Design the right-hand end wall of a wooden blanket chest. It stands between front and back, whose inner faces are 349 mm apart, and both have level grain. Take x from its middle, positive to the rear, and height from the ground.

- Corners: 8 × 30 mm dowels at heights 52, 162, 272 and 382, standing 12 mm in front and back.
- Floor: 12 mm thick, underside at 20, entering by 7 mm.
- Plinth outside: 4 mm countersunk screws from inside at x = ±110, height 62.
- Lid: rests on top at 417.
- Carrying handle outside: M4 bolts at x = ±53, heights 283.5 and 306.5, through feet 35 mm tall. It pulls up with 250 N, 27 mm off the wall. Nothing may stand proud inside at the nuts.
- Lid spring inside: a plate centred at x = 138, height 385, with three 3.5 mm screws on a 14 mm radius, reaching 14 mm in. It pulls up with as much as 390 N.

Indoor use; 600 a year.

The wall hangs half the chest's weight from its handle and is glued to front and back, so it must be stiff and must move with them. I make it from 18 mm edge-glued pine with level grain, 349 × 417 mm, routed, with the edge holes drilled in a jig.

Dowel holes are 19 mm deep in the middle of each upright edge: 18 mm of dowel and 1 mm for glue. The floor's groove is 12.4 × 8 mm.

Each handle bolt has a 4.5 mm hole and, inside, a recess 14 mm wide and 7 mm deep. That takes a 12 mm washer and a lock nut below the surface and leaves 11 mm of wood. The handle's lever pulls each lower bolt with about 250 × 27 / 29 / 2 = 116 N, only 1.2 MPa under the washer.

The spring plate's pilots are 15 mm deep from inside, so they don't show outside. Only the rim is eased, as the upright edges are glued faces.

The part in FreeCAD (millimetres):

```python
"""Right end, laid flat: y is the height from the ground, and the outer face is z = 0."""

import math

import FreeCAD as App
import Part
from FreeCAD import Vector

LID_D = 400
HEIGHT = 435
PANEL = 18
OVERHANG = 16  # at the front and the ends
LID_GAP = 1  # the lid ends short of the back's face, clear of the hinge leaves
EASE = 2  # radius of the exposed edges
BODY_D = LID_D - OVERHANG + LID_GAP
WALL_H = HEIGHT - PANEL
INNER_D = BODY_D - 2 * PANEL
FLOOR_Z, FLOOR_T, FLOOR_IN = 20, 12, 7  # the floor is glued in a groove of the four walls
GROOVE_W, GROOVE_DEEP = FLOOR_T + 0.4, FLOOR_IN + 1
DOWEL_D, DOWEL_L, DOWEL_IN = 8, 30, 12  # DOWEL_IN of it stands in the front or back
EDGE_BORE = DOWEL_L - DOWEL_IN + 1
DOWEL_ZS = [52 + 110 * i for i in range(4)]
PILOT_D, PILOT_DEEP, CLEAR_D, SINK_D = 2.5, 15, 4.5, 8
RECESS_D = 14  # for the handle's nuts
SHORT_XS = (-110, 110)
PLINTH_Z = 62
SHEET = 2
PIN_D = 4
BORE_R = PIN_D / 2 + 0.25  # with room for the powder coat
KNUCKLE_R = BORE_R + SHEET
AXIS_Y, AXIS_Z = BODY_D / 2 - BORE_R, HEIGHT + KNUCKLE_R
HANDLE_Z, FOOT_XS = 295, (-53, 53)
FOOT_BOLTS = [(0, y) for y in (-11.5, 11.5)]
HANDLE_BOLTS = [(x, HANDLE_Z + y) for x in FOOT_XS for _, y in FOOT_BOLTS]
NUT_DEEP = 7
WALL_BALL = (52, 54)
PLATE_SCREWS = [
    (14 * math.sin(math.radians(angle)), -14 * math.cos(math.radians(angle))) for angle in (0, 120, 240)]
RIGHT_PILOTS = [(AXIS_Y - WALL_BALL[0] + x, AXIS_Z - WALL_BALL[1] + y) for x, y in PLATE_SCREWS]


def row(xs, y):
    return [(x, y) for x in xs]


def bore(shape, points, diameter, depth):
    """The shape with holes drilled up from its underside, z = -PANEL."""
    for x, y in points:
        shape = shape.cut(Part.makeCylinder(diameter / 2, depth, Vector(x, y, -PANEL)))
    return shape


def wall(length, xs):
    """A wall with its eased rim, the floor's groove and the holes for the plinth."""
    body = Part.makeBox(length, WALL_H, PANEL, Vector(-length / 2, 0, -PANEL))
    rim = [
        e for e in body.Edges
        if abs(e.CenterOfMass.y - WALL_H) < 1e-4 and e.BoundBox.XLength > length / 2
    ]
    body = body.makeFillet(EASE, rim)
    groove = Part.makeBox(length, GROOVE_W, GROOVE_DEEP, Vector(-length / 2, FLOOR_Z, -PANEL))
    body = body.cut(groove)
    holes = row(xs, PLINTH_Z)
    body = bore(body, holes, CLEAR_D, PANEL)
    for x, y in holes:
        # 90 degree countersink
        body = body.cut(Part.makeCone(SINK_D / 2, 0, SINK_D / 2, Vector(x, y, -PANEL)))
    return body


panel = wall(INNER_D, SHORT_XS)

for s in (1, -1):
    for z in DOWEL_ZS:
        panel = panel.cut(Part.makeCylinder(
            DOWEL_D / 2, EDGE_BORE, Vector(s * INNER_D / 2, z, -PANEL / 2), Vector(-s, 0, 0)))

panel = bore(panel, HANDLE_BOLTS, CLEAR_D, PANEL)
panel = bore(panel, HANDLE_BOLTS, RECESS_D, NUT_DEEP)
panel = bore(panel, RIGHT_PILOTS, PILOT_D, PILOT_DEEP)

result = panel
Part.show(result)
```
